When a robot's turret overruns its travel, a pin on it pushes a slider along a rod until the slider crushes a buffer. This note is about the rod. Measure from its middle.

It lies in 20 mm holes through two walls, each from 102.4 to 123 mm out. The slider has a 20 mm bore, is 30 mm long and moves 27.4 mm freely either way, then up to 38 mm more while a buffer folds. The buffers are tubes, 60 mm long with a 20 mm bore at the wall end. An M6 set screw presses on the rod from above, 114 mm out on one side.

The pin pushes with 32 kN, 21.5 mm above the rod's axis and, by the end of the crush, 11 mm to one side of it. The rod must take the slider's tilt, and must pull out sideways by hand when buffers are changed. Water can get in. One per robot, 1,000 a year.

The tilt settles the material. 32 kN at 21.5 mm up and 11 mm across is a couple of 32 × √(21.5² + 11²) = 773 N m. The slider bears on the rod at the two ends of its bore. With the slider at the end of its crush, 65 mm off the middle of a 205 mm span, one of these is 153 mm from the far wall, and there the rod sees up to 773 × 153 / 205 = 577 N m. At 19.9 mm diameter that is about 750 MPa. Mild steel would bend at once. Heat-treated 42CrMo4 is at about its yield point, so the rod has to be checked for straightness after every hit.

I make it from heat-treated bar, faced, ground and zinc plated against rust. The 19.9 mm diameter leaves 0.1 mm in the 20 mm holes, so it slides out by hand. At 244 mm long, each end stays 1 mm inside the wall's outer face. Both ends have 0.5 mm chamfers, which find the slider's bore on the way back in. There is no flat or groove: the set screw bears on the plain round.

The model, in FreeCAD:

```python
"""Axis 1 stop rod, along z from one end at z = 0; its middle is at z = 122."""

import FreeCAD as App
import Part
from FreeCAD import Vector

LEAD_IN = 0.5
BOX_HALF = 123
ROD_D = 20

rod = Part.makeCylinder((ROD_D - 0.1) / 2, 2 * BOX_HALF - 2)
rims = [e for e in rod.Edges if isinstance(e.Curve, Part.Circle)]
rod = rod.makeChamfer(LEAD_IN, rims)

result = rod
Part.show(result)
```
